Wire wound tightly over the sharp end of a stator stack would cut its enamel. One insulating piece is needed for each end, 20,000 a year in all.

- The stack has a 74 mm bore and twelve teeth 10.5 mm wide; the slot floors lie 50.8 mm from the axis.
- A PET liner 0.25 mm thick lines each slot and stands 3 mm out of the stack. It keeps the wire off the side edges of the teeth, and needs its place beside them.
- Each tooth carries 62 turns of 0.8 mm wire, lying between 39.5 and 50.5 mm from the axis and up to 6.1 mm deep. The turns must not slip toward the rotor or outward.
- The surrounding casting has a 106 mm bore and leaves 12.7 mm beyond the stack's end, or 14.2 mm at the end with the lead guide.
- At one end a lead guide sits on this piece. It has four lugs, 2.8 mm wide and 1.4 mm deep, 51 to 52.4 mm from the axis, each in line with a slot.
- Winding class F, impregnated and baked.

The piece must insulate, hold its shape under wire tension and survive the bake. Glass-filled PPS does that and moulds into thin walls.

Each tooth gets a saddle as wide as itself and 4.5 mm high, with its edges rounded to 1.2 mm for the wire. A cheek 1.8 mm thick stops the turns on the rotor side. It starts at 37.5 mm, half a millimetre back from the bore. A common rim, 105.4 mm across and 12 mm high, holds them on the outside and joins all twelve saddles into one piece.

A solid saddle would be far thicker than the 1.4 mm rim and would sink. Two pockets from below core it out to walls of about 1.4 mm at the top, the sides and the middle. Its two ends stay thicker, 2.5 mm under the cheek and 2.7 mm at the rim, and may still sink a little.

The rim has a notch 3 mm wide and 1.6 mm deep over every slot. The lead guide's four lugs drop into these, and the same moulding serves both ends.

CAD program (build123d, mm):

```python
"""Coil former. Lies on an end of the stack: a saddle and a cheek for each tooth, inside a notched rim."""

import math
from build123d import *

SLOTS = 12
TOOTH = 10.5
SLOT_PITCH = 360 / SLOTS
SADDLE_H, SADDLE_R = 4.5, 1.2
SADDLE_POCKET = (10, 3.1)  # length and width of the two that core each saddle out
FORMER_H, FORMER_D, FORMER_WALL, FORMER_IN, CHEEK_T = 12, 105.4, 1.4, 37.5, 1.8
FORMER_NOTCH = (3, 1.6)  # width and depth, for the lead guide's lugs
COIL_IN = 39.5
COIL_OUT = 50.5


def slope(length, angle):
    return length * math.tan(math.radians(angle))


def outline(corners, plane=Plane.XY):
    """A closed outline through (u, v) or (u, v, corner radius)."""
    with BuildSketch(plane) as sketch:
        with BuildLine():
            Polyline(*[c[:2] for c in corners], close=True)
        make_face()
        for u, v, r in [c for c in corners if len(c) == 3]:
            fillet(sketch.vertices().sort_by_distance((u, v, 0))[0], r)
    return sketch.sketch


def section(corners):
    """Half the section of a round body, through (diameter, z) or (diameter, z, corner radius)."""
    return outline([(d / 2, *rest) for d, *rest in corners], Plane.XZ)


def mirrored(half):
    return half + [(x, -y, *r) for x, y, *r in half[::-1]]


def saddle_pockets():
    with BuildPart() as pockets:
        with BuildSketch():
            with PolarLocations((COIL_IN + COIL_OUT) / 2, SLOTS, SLOT_PITCH / 2), GridLocations(0, SADDLE_POCKET[1] + FORMER_WALL, 1, 2):
                RectangleRounded(*SADDLE_POCKET, 0.8)
        extrude(amount=SADDLE_H - FORMER_WALL, taper=1)
    return pockets.part


reach, cheek_x = FORMER_D / 2 - FORMER_WALL + 0.4, FORMER_IN + CHEEK_T / 2
with BuildPart() as saddle:
    extrude(outline(mirrored([(0, TOOTH / 2), (SADDLE_H, TOOTH / 2, SADDLE_R)]), Plane((cheek_x, 0, 0), x_dir=(0, 0, 1), z_dir=(1, 0, 0))),
        reach - cheek_x, dir=(1, 0, 0))
    with BuildSketch() as cheek:
        with Locations((cheek_x, 0)):
            RectangleRounded(CHEEK_T, TOOTH, 0.5)
    extrude(cheek.sketch, FORMER_H - 0.5, taper=0.7)
with BuildPart() as former:
    inner, lean = FORMER_D - 2 * FORMER_WALL, 2 * slope(FORMER_H, 0.7)
    revolve(section([(inner, 0), (FORMER_D, 0), (FORMER_D - lean, FORMER_H), (inner + lean, FORMER_H)]), Axis.Z)
    with Locations((0, 0, FORMER_H)), PolarLocations(FORMER_D / 2, SLOTS):
        Box(4 * FORMER_WALL, *FORMER_NOTCH, align=(Align.CENTER, Align.CENTER, Align.MAX), mode=Mode.SUBTRACT)
    with PolarLocations(0, SLOTS, SLOT_PITCH / 2):
        add(saddle.part)
    add(saddle_pockets(), mode=Mode.SUBTRACT)

result = former.part
```
